- Rigid core of a rubber valve lining. The rubber is vulcanised to it and covers its bore and both ends.
- Datum: centre of the ring, pipe axis horizontal, stem axis vertical.
- Outside: presses into an iron bore of 135 0/-0.04 mm, 52 mm wide, and must be 0.1 to 0.2 mm tight.
- Inside: the finished rubber bore is 102.8 mm at mid-width and 108 mm at the ends. Rubber should be 3 to 6 mm thick there.
- Ends: the finished lining is 54.4 mm wide, with about 5 mm of rubber over each end.
- Stem: 15.9 mm, through top and bottom, in a rubber sleeve of 16.5 mm bore that needs 2 mm of wall.
- Load: a disc squeezes the rubber outwards by 0.6 mm all round; 16 bar.
- Heat: the rubber's cure, then water at up to 120 °C behind the rubber.
- 20,000 a year.

Phenolic stays rigid through the rubber's cure and can be compression moulded to this shape, then post-cured so that it shrinks no further. A moulded diameter would not hold a 0.1 mm press fit, so a land 32 mm wide is turned to 135.1 mm.

Beyond the land the ring steps down to 132 mm, which lets rubber wrap round its ends and grip the iron bore. The ring is 44 mm wide and leaves 5.2 mm of rubber at each end.

The bore is 111 mm at mid-width, for 4.1 mm of rubber where the disc seals, and opens to 117 mm at the ends, so both mould halves draw. Two 21 mm stem holes leave 2.25 mm for the sleeve's wall. They widen outwards by 1° a side for the side cores.

The model, in CadQuery:

```python
"""Backing ring."""

import cadquery as cq

BACKING_W, BACKING_BORE_D, BACKING_MOUTH_D, BACKING_END_D, BACKING_HOLE_D = 44, 111, 117, 132, 21
BACKING_D, BACKING_LAND = 135.1, 32  # turned 0.1 to 0.2 tight in the body, which carries the pressure
DISC_END_Z = 50.3


def backing_ring(stock=0):
    """The ring before its stem holes, drafted from mid-width; stock lies on its land."""
    y, land, r, end_r = BACKING_W / 2, BACKING_LAND / 2, BACKING_D / 2, BACKING_END_D / 2
    half = [
        (r + 1.5 * stock, 0),
        (r + stock, land),
        (end_r, land),
        (end_r - 0.1, y),
        (BACKING_MOUTH_D / 2, y),
        (BACKING_BORE_D / 2, 0),
    ]
    other_half = [(px, -py) for px, py in reversed(half[1:-1])]
    return (
        cq.Workplane("XY")
        .polyline(half + other_half)
        .close()
        .revolve(360, (0, 0, 0), (0, 1, 0))
        .faces("<Y or >Y")
        .edges(cq.selectors.RadiusNthSelector(0))
        .fillet(2)
    )


# Phenolic ring inside the seat
backing = backing_ring()
for side in ("XY", "YX"):
    hole = (
        cq.Workplane(side)
        .workplane(offset=DISC_END_Z)
        .circle(BACKING_HOLE_D / 2)
        .extrude(BACKING_D / 2 - DISC_END_Z + 1, taper=-1)
    )
    backing = backing.cut(hole)

result = backing
```
